- Feeds twelve outlets from one lead; a product has a line, a neutral and an earth rail. 60,000 a year.
- Datum: middle of the product's length, x to the right.
- Twelve sprung forks, each 4.4 mm wide, grip it on edge with their faces 0.8 mm apart. Earth forks run from x = -192.5 to 102.5, live forks from x = -188.5 to 106.5.
- The forks reach about 6 mm along its width. The space behind allows 12 mm.
- One 2.5 mm² stranded lead is hooked in and soldered. On the live rails the joint must lie between x = 110 and 115, beside a barrier; on the earth rail it must lie beyond x = 116.
- 16 A continuous, no moving air, 35 °C room.
- The forks are soldered to it after assembly.

Sixteen amperes in still air want copper. The forks set the thickness at 0.8 mm, and a width of 6.3 mm gives 16 / 5.04 = 3.2 A/mm². Over the full 319.5 mm the resistance is about 1.1 mΩ, so the loss stays below 0.3 W.

One shape serves all three poles. It is long enough to be fitted 8 mm further left for line and neutral: the lead's eye then falls at x = 112.5 on those and at 120.5 on the earth rail, and every fork still lands on copper.

The eye is 2.3 mm, room for the bare lead. It narrows the copper to 3.2 mm², or 5 A/mm², over a very short length that solder then fills.

With constant width and one hole, the rail is simply pierced and cropped from slit coil. Tin keeps it ready for solder.

CAD program (CadQuery, mm):

```python
"""Bus rail."""

import cadquery as cq

BANKS_X = (-128.5, 42.5)
WAYS, PITCH = 6, 24.8
OUTLETS = [(i - (WAYS - 1) / 2) * PITCH for i in range(WAYS)]
RAIL_W, RAIL_T, EYE = 6.3, 0.8, 2.3
RAIL_FROM, RAIL_TO = BANKS_X[0] + OUTLETS[0] - 5.5, BANKS_X[1] + OUTLETS[-1] + 19
RAIL_EYE = RAIL_TO - 3

result = (
    cq.Workplane("XY")
    .center((RAIL_FROM + RAIL_TO) / 2, 0)
    .rect(RAIL_TO - RAIL_FROM, RAIL_W)
    .extrude(RAIL_T / 2, both=True)
    .cut(
        cq.Workplane("XY")
        .center(RAIL_EYE, 0)
        .circle(EYE / 2)
        .extrude(RAIL_T, both=True)
    )
)
```
